A free-running 40 mm nose wheel hangs under the deck of a teaching robot. This piece holds the left end of its axle. Take the axle's centre as datum.

Above: the deck's underside is 33.5 mm up. It has a groove 1.5 deep, 5.2 wide and 31.4 long, centred over the axle, and 2.5 mm screws come down through it 8 mm ahead of and behind the axle, reaching 7 mm below the underside.

Axle: an M8 bolt comes from the right and clamps a 10 mm sleeve, which ends flush with this piece's inner face, against a thin nut, 13 across flats and 4 thick. The bolt is tightened to 3 N m with one key and no spanner. A shim runs on the inner face, so nothing may stand proud there. The bolt's tip ends 5 mm outside that face.

Loads: 6 N upward, and 3 N sideways at the tread. The floor is 20 mm below the axle, and a battery holder begins 19 mm behind it. 200 a year.

Two things shape this piece: the deck's groove, which takes a 5 mm plate, and a nut that must hold itself. I rout it from 5 mm PVC.

The nut sits in a hexagonal pocket, 13.4 across flats and 4 deep, so it ends flush and leaves a 1 mm floor with an 8.2 hole for the bolt. At 3 N m, with the outer half of each flat bearing, the pressure is about 3000 / (6 x 15 x 1.9) = 18 MPa, which PVC stands. The pocket's corners have a 1.1 radius for a small cutter, and the nut still clears them.

Below, the outline is a 9.5 radius about the axle. That leaves 1.9 mm outside the pocket's corners and 10.5 mm to the floor. Straight flanks widen it to 29 mm at the deck. Beside the pocket the side load gives 3 x 20 = 60 N mm, or about 4 MPa.

The top edge enters the groove by 1.5. Its two 2.0 pilots are 9.5 deep, 1 mm deeper than the screws reach.

The model, in CadQuery:

```python
"""Nut cheek."""

import math
import cadquery as cq

SHEET = 5  # yellow PVC
PILOT, PILOT_DEPTH = 2.0, 8  # screws of 2.5
HOUSING = 1.5
DECK_LOW = 53.5
OMNI_D = 40
CHEEK_R = 9.5
CHEEK_HALF = 14.5
CHEEK_HIGH = DECK_LOW - OMNI_D / 2
CHEEK_SCREWS = (-8, 8)
BOLT_CLEAR = 8.2
NUT_FLATS, NUT_T, NUT_PLAY, NUT_CORNER = 13, 4, 0.2, 1.1  # thin nut ISO 4035 M8 in the left cheek


def edge_pilots():
    return (
        cq.Workplane("XZ", origin=(0, CHEEK_HIGH + HOUSING, SHEET / 2))
        .pushPoints([(x, 0) for x in CHEEK_SCREWS])
        .circle(PILOT / 2)
        .extrude(PILOT_DEPTH + HOUSING)
    )


def tapered(half, reach, radius):
    """The point where a line from (half, reach) touches the circle about the origin on its +x side."""
    angle = math.atan2(reach, half) - math.copysign(math.acos(radius / math.hypot(half, reach)), reach)
    return radius * math.cos(angle), radius * math.sin(angle)


def cheek(bore):
    x, y = tapered(CHEEK_HALF, CHEEK_HIGH, CHEEK_R)
    return (
        cq.Workplane("XY")
        .moveTo(x, y)
        .lineTo(CHEEK_HALF, CHEEK_HIGH)
        .lineTo(CHEEK_HALF, CHEEK_HIGH + HOUSING)
        .lineTo(-CHEEK_HALF, CHEEK_HIGH + HOUSING)
        .lineTo(-CHEEK_HALF, CHEEK_HIGH)
        .lineTo(-x, y)
        .threePointArc((0, -CHEEK_R), (x, y))
        .close()
        .moveTo(0, 0)
        .circle(bore / 2)
        .extrude(SHEET)
        .cut(edge_pilots())
    )


def nut_seat():
    across_corners = (NUT_FLATS + 2 * NUT_PLAY) / math.cos(math.pi / 6)
    return (
        cq.Workplane("XY", origin=(0, 0, SHEET - NUT_T))
        .polygon(6, across_corners)
        .extrude(NUT_T)
        .edges("|Z")
        .fillet(NUT_CORNER)
    )


def make_nut_cheek():  # the upper face is the inside
    return cheek(BOLT_CLEAR).cut(nut_seat())


result = make_nut_cheek()
```
